- Half of a fixed blade row in a turbo pump. It catches gas thrown down by one rotor row and passes it to the next.
- 9,000 a year, six to a pump.
- Datum: the ledge of the spacer it lies on. The ledge runs from radius 34 to 35.5, in a recess of radius 35.5; the next spacer clamps the same band from above.
- Rotor rows: the one below ends at -1.8, the one above starts at +1.0. They turn at 90,000 rpm, clockwise from above, and need at least 0.5 of axial gap.
- Rotor blades: from a hub of radius 24 to radius 33.5, inclined 20°. The fixed blades must lean the other way.
- The rotor is one piece, so the halves slide in from both sides.
- High vacuum, up to 80 °C. Gas forces are negligible.

Only 2.8 mm separates the rotor rows, and 9,000 pieces a year rule out milling each blade. So each half is pressed from flat 0.4 mm sheet: the blades are lanced on three sides and bent down about the fourth. 5052-H32 takes that bend and still holds its shape.

- **Blades:** 15 in each half, 3.5 mm wide, bent 20° against the rotor's lean. They drop 3.5 × sin 20° = 1.2 mm. With the sheet's thickness the row is 1.6 mm deep, which leaves 0.6 mm to the rotor above and below.
- **Reach:** the openings run from radius 25.7 to 33.5, about four fifths of the rotor blades' length.
- **Rims:** the inner one starts at radius 24.5, 0.5 mm clear of the hub. The outer one, to radius 35.45, stays flat for clamping.
- **Ends:** no blade is cut next to the joint, so about 3 mm of solid sheet ties the two rims together there. The halves stop 0.1 mm apart and cannot buckle each other.

The part in CadQuery (millimetres):

```python
"""Lower stator half, drawn upside down: z = 0 is the sheet's upper face in the pump, 0.4 above the ledge, and the blades point to +z."""

import cadquery as cq

SLIP = 0.05
TIP_R = 33.5
LOW_HUB = 24
STATOR_T = 0.4
LOWER_LANCES = (LOW_HUB, 15, 7.8, 3.5, 20)
NEST_R = 35.5


def lance_angles(count):
    return [180 * (k + 1) / (count + 1) for k in range(count)]


def make_stator_half(hub, count, length, chord, rise):  # lanced blades that lean against the rotor's
    first, *_, last = lance_angles(count)
    blade = (
        cq.Workplane("XY")
        .box(length - 0.1, chord, STATOR_T, centered=(True, False, True))
        .rotate((0, 0, 0), (1, 0, 0), rise)
        .translate((0, -chord / 2, STATOR_T / 2))
        .val()
    )
    half = cq.Workplane("XY", origin=(0, SLIP, 0)).box(
        2 * NEST_R, NEST_R, STATOR_T, centered=(True, False, False)
    )
    lances = cq.Workplane("XY").polarArray(TIP_R - length / 2, first, last - first, count)
    slots = lances.rect(length, chord).extrude(STATOR_T)
    blades = lances.eachpoint(lambda loc: blade.moved(loc))
    return (
        cq.Workplane("XY")
        .circle(NEST_R - SLIP)
        .circle(hub + 0.5)
        .extrude(STATOR_T)
        .intersect(half)
        .cut(slots)
        .union(blades)
    )


result = make_stator_half(*LOWER_LANCES)
```
